A blotting cassette stands upright in water, closed end down, and must keep its own buffer in. This part seals its two halves.

- Datum: flange face z 0, x from the centre, y toward the closed end; mm.
- Groove 1.8 wide and 2 deep, outer edge at x ±51.1 and y 110.4, corners R14.9. At the open end it turns inward at y 13.7, as far as x ±43.7.
- The other half's flat rim, 2.7 wide with its outer edge at x ±52.2, lands on z 0. The seal may add 25 N over its 283 mm.
- It must still seal with the rim 0.2 high.
- Lying flat, the open end must dam liquid 2 deep, between ribs at y 14.9 and 19.4 and walls at x ±44.6. Metal strips 6 x 0.6 lie there at x ±39, from y 16.4.
- 20% methanol buffer, 4 to 40 °C; 6,000 yearly.

The force limit rules out a solid strip. In soft silicone at about 1.5 MPa, one as wide as the groove and squeezed 26% takes 1.5 x 0.26 x 1.8 = 0.7 N/mm, or 200 N in all.

So I mould a lip, 0.6 mm thick, that leans inward at 45 degrees on a 0.5 mm stem. It stands 0.7 mm above the flange and bends down instead of being crushed. I estimate 9 N, to be tested. The buffer gets behind the lip and presses it on. With the rim 0.2 mm high, 0.5 mm of squeeze is left.

The foot is 0.3 mm wider than the groove, so it holds by its own grip.

Across the open end the section becomes a flat band 2.4 mm high, slightly oversize between the ribs and the walls. Two recesses under it clear the metal strips. Compression moulding suits a closed shape like this, with the parting on the foot's shoulder, away from the lip.

The model, in CadQuery:

```python
"""Gasket, drawn with the flange face at z = 28. Drawn free: the rim folds the lip. The band dams the open end, and its ends plug the gaps between the front rib and the walls."""

from math import radians, sin
import cadquery as cq

HALF, END, CORNER = 52.2, 111.5, 16  # outline at the seal
RIM = 28
SHUT_OFF = 3  # draft of the edges along which a mould's parting steps
STOP_Y, STOP_W = 20.2, 1.6  # ribs that end the blot area
FLANGE_Y = 12.3
GROOVE_IN, GROOVE_W, GROOVE_D = 1.1, 1.8, 2  # depth
LINK_X = 43.7
TRAY_Y = 15.6
GROOVE_Y = TRAY_Y - GROOVE_W - 0.1
TRAY_IN = 5.1
TRAY_WALL = 2.5
TAB_ROOT = 15
SCREW_X = 39
CLAMP_Y = 16.4
SHEET = 0.6
ARM_W = 6
SQUEEZE, LIP_T, LIP_REACH = 0.7, 0.6, 1  # the lip leans inward at 45 degrees, and folds flat across the groove
STEM_T, GASKET_BASE = 0.5, 0.8  # the lip's stem, which bends with it, and the height of the foot under it
GASKET_GRIP, BAND_T = 0.15, 2.4  # oversize on each side, and the band's height
BAND_HALF = HALF - TRAY_IN - TRAY_WALL + 3 * GASKET_GRIP  # at the groove's floor


def block(x0, x1, y0, y1, z0, z1, taper=0):
    """A box that starts at z0 and narrows toward z1."""
    return (
        cq.Workplane("XY", origin=((x0 + x1) / 2, (y0 + y1) / 2, z0))
        .rect(x1 - x0, y1 - y0)
        .extrude(z1 - z0, taper=taper)
    )


def pair(shape):
    return shape.union(shape.mirror("YZ"))


def band_flanks():
    """The band's length, drafted from the groove's floor to its top."""
    return block(-BAND_HALF, BAND_HALF, FLANGE_Y - 5, STOP_Y + 5, RIM - GROOVE_D, RIM + BAND_T, SHUT_OFF)


floor, top, x, y = RIM - GROOVE_D, RIM + SQUEEZE, HALF - GROOVE_IN, END - GROOVE_IN
wide, shoulder, tip = GROOVE_W + GASKET_GRIP, floor + GASKET_BASE, LIP_T * sin(radians(45))
foot = [(0, shoulder), (-GASKET_GRIP, shoulder), (-GASKET_GRIP, floor + 0.4), (0.2, floor), (GROOVE_W - 0.2, floor), (wide, floor + 0.4), (wide, shoulder)]
lip = [(STEM_T, shoulder), (STEM_T, top - LIP_REACH + STEM_T - 2 * tip), (LIP_REACH + tip, top - tip), (LIP_REACH, top), (0, top - LIP_REACH)]
link = (GROOVE_Y - GASKET_GRIP, GROOVE_Y + wide)
radius = CORNER - GROOVE_IN

path = (
    cq.Workplane("XY")
    .moveTo(x, link[0])
    .lineTo(x, y - radius)
    .tangentArcPoint((x - radius, y), relative=False)
    .lineTo(radius - x, y)
    .tangentArcPoint((-x, y - radius), relative=False)
    .lineTo(-x, link[0])
)
seal = (
    cq.Workplane("XZ", origin=(0, link[0], 0))
    .polyline([(x - inward, z) for inward, z in foot + lip])
    .close()
    .sweep(path)
)

result = (
    block(-HALF, HALF, TAB_ROOT - 0.1 - GASKET_GRIP, STOP_Y - STOP_W / 2 + GASKET_GRIP, RIM, RIM + BAND_T)
    .union(pair(block(LINK_X - GASKET_GRIP, HALF, *link, floor, RIM + BAND_T)))
    .intersect(band_flanks())
    .union(pair(block(LINK_X - GASKET_GRIP, x - STEM_T / 2, *link, floor, shoulder)))
    .union(seal)
    .cut(pair(block(SCREW_X - ARM_W / 2 - 0.1, SCREW_X + ARM_W / 2 + 0.1, CLAMP_Y - 0.1, STOP_Y, RIM, RIM + SHEET + 0.1)))
)
```
